Equipment hangs under the arm tubes of a spray drone, and a pair of these parts holds each item. One part number should serve both sides.

Datum is the tube's axis; the tube is 50 mm outside with a thin 1.2 mm wall. Every item has an upright tongue, 36 mm long along the tube and 4 mm thick, reaching from 38 to 26.5 mm below the axis. It has two 4.5 mm holes, 12 mm either side of its middle, 32 mm below the axis. Below the tongue, each item has a shoulder at 38 mm that extends at least 10 mm to either side.

The worst load is a 50 N sideways knock 408 mm below the axis. Expect spray, wash-down and vibration. Yearly need: 480,000.

A knock of 50 N, 370 mm below the tongue's root, makes 18.5 N m. Taken by the 36 × 4 mm tongue alone, that is 193 MPa, too much for a plastic or cast item. So each half has two feet that reach 10 mm out and stand on the item's shoulder. The knock then presses on one half's feet and pulls the tongue instead of bending it.

I die cast it in A380, which at this quantity gives the half bore, feet and bosses in one shot. It is 38 mm long, with a 2 mm shell round the tube and two windows that save metal. Each lower boss runs into the foot beside it, over its full 8.4 mm width and up to its face. A round boss would leave a slit there, only 0.3 to 0.4 mm wide and 2.5 mm deep, and so thin a blade of die steel would soon break.

Each half has M4 threads at one end and clearance holes at the other. Turned half round, it meets its twin thread to hole, so one tool makes both. The faces stay 1 mm apart above the tube, so that the screws clamp the tube and not each other.

The part in FreeCAD (millimetres):

```python
"""Clamp half. Two of these, face to face, hold a tongue under the tube."""

import math
import FreeCAD as App
import Part
from FreeCAD import Vector

DRAFT = 1.5  # castings and mouldings
CLEAR = {3: 3.4, 4: 4.5, 5: 5.5, 6: 6.6, 8: 9}
TUBE_D = 50
CLAMP_GAP = 0.5
CLAMP_W, CLAMP_SCREW_X, CLAMP_SCREW_Z, CLAMP_LOW, TONGUE_T = 38, 12, 32, -38, 4
BAR_T = 10
SIDES = (1, -1)


def tan(degrees):
    return math.tan(math.radians(degrees))


def rect(u0, u1, v0, v1, y, r=0):
    """A closed wire in (x, z) at level y; r rounds its corners."""
    if not r:
        return Part.makePolygon([Vector(u, y, v) for u, v in ((u0, v0), (u1, v0), (u1, v1), (u0, v1), (u0, v0))])
    m = r * (1 - math.sqrt(0.5))
    arcs = [
        Part.Arc(Vector(u0, y, v0 + r), Vector(u0 + m, y, v0 + m), Vector(u0 + r, y, v0)),
        Part.Arc(Vector(u1 - r, y, v0), Vector(u1 - m, y, v0 + m), Vector(u1, y, v0 + r)),
        Part.Arc(Vector(u1, y, v1 - r), Vector(u1 - m, y, v1 - m), Vector(u1 - r, y, v1)),
        Part.Arc(Vector(u0 + r, y, v1), Vector(u0 + m, y, v1 - m), Vector(u0, y, v1 - r)),
    ]
    edges = []
    for arc, following in zip(arcs, arcs[1:] + arcs[:1]):
        edges.append(arc.toShape())
        edges.append(Part.LineSegment(arc.EndPoint, following.StartPoint).toShape())
    return Part.Wire(edges)


def prism(u0, u1, v0, v1, start, end, r=0, draft=DRAFT):
    """A block from level start to level end on y, narrowing by the draft."""
    inset = abs(end - start) * tan(draft)
    first = rect(u0, u1, v0, v1, start, r)
    last = rect(u0 + inset, u1 - inset, v0 + inset, v1 - inset, end, max(r - inset, 0))
    return Part.makeLoft([first, last], True, True)


def tile(width, height, u, v, start, end, r=0, draft=DRAFT):
    return prism(u - width / 2, u + width / 2, v - height / 2, v + height / 2, start, end, r, draft)


def disc(d, u, v, start, end):
    """A round prism from level start to level end on y, narrowing by the draft."""
    length = abs(end - start)
    return Part.makeCone(d / 2, d / 2 - length * tan(DRAFT), length, Vector(u, start, v), Vector(0, end - start, 0))


CLAMP_FACE = 8
inner, outer, low, high = CLAMP_SCREW_X - 4.2, CLAMP_SCREW_X + 5, -CLAMP_SCREW_Z - 4.2, -CLAMP_SCREW_Z + 4.2


def lower_boss(side, start, end):
    """A boss round towards the middle and square towards the foot."""
    wires = []
    for y, inset in ((start, 0), (end, abs(end - start) * tan(DRAFT))):
        a = Vector(side * CLAMP_SCREW_X, y, low + inset)
        b = Vector(side * (outer - inset), y, low + inset)
        c = Vector(side * (outer - inset), y, high - inset)
        d = Vector(side * CLAMP_SCREW_X, y, high - inset)
        middle = Vector(side * (inner + inset), y, -CLAMP_SCREW_Z)
        wires.append(Part.Wire([
            Part.LineSegment(a, b).toShape(),
            Part.LineSegment(b, c).toShape(),
            Part.LineSegment(c, d).toShape(),
            Part.Arc(d, middle, a).toShape(),
        ]))
    return Part.makeLoft(wires, True, True)


clamp = Part.makeCylinder(TUBE_D / 2 + 2, 50, Vector(-25, 0, 0), Vector(1, 0, 0))
clamp = clamp.multiFuse([
    Part.makeBox(50, 4.5, 16, Vector(-25, 0, 24)),
    Part.makeBox(50, 5.5, 16, Vector(-25, 0, -40)),
]).removeSplitter()
plan = prism(-CLAMP_W / 2, CLAMP_W / 2, CLAMP_LOW, 37, CLAMP_GAP, 30, 4)
clamp = clamp.common(plan)

pads = [disc(8.4, side * CLAMP_SCREW_X, CLAMP_SCREW_Z, 3, CLAMP_FACE) for side in SIDES]
pads += [lower_boss(side, 3, CLAMP_FACE) for side in SIDES]  # the lower bosses run into the feet: a slit between them would need too thin a blade in the die
pads += [tile(2.4, 14, side * (CLAMP_W / 2 - 1.4), CLAMP_LOW + 7, TONGUE_T / 2, BAR_T, 0, 0.6) for side in SIDES]  # feet: a sideways knock bears on them, not on the tongue
clamp = clamp.multiFuse(pads).removeSplitter()

clamp = clamp.cut(Part.makeCylinder(TUBE_D / 2, 60, Vector(-30, 0, 0), Vector(1, 0, 0)))
clamp = clamp.cut(Part.makeBox(60, TONGUE_T / 2 + 1, 45, Vector(-30, -1, -45)))
for side in SIDES:
    clamp = clamp.cut(tile(6.5, 28, side * 8.5, 0, 30, 15, 3))
    clamp = clamp.cut(disc(CLEAR[4] + 0.4, CLAMP_SCREW_X, side * CLAMP_SCREW_Z, CLAMP_FACE, 0))
    # tapped M4, through
    clamp = clamp.cut(Part.makeCylinder(4 / 2, 11, Vector(-CLAMP_SCREW_X, 10, side * CLAMP_SCREW_Z), Vector(0, -1, 0)))

result = clamp.removeSplitter()
Part.show(result)
```
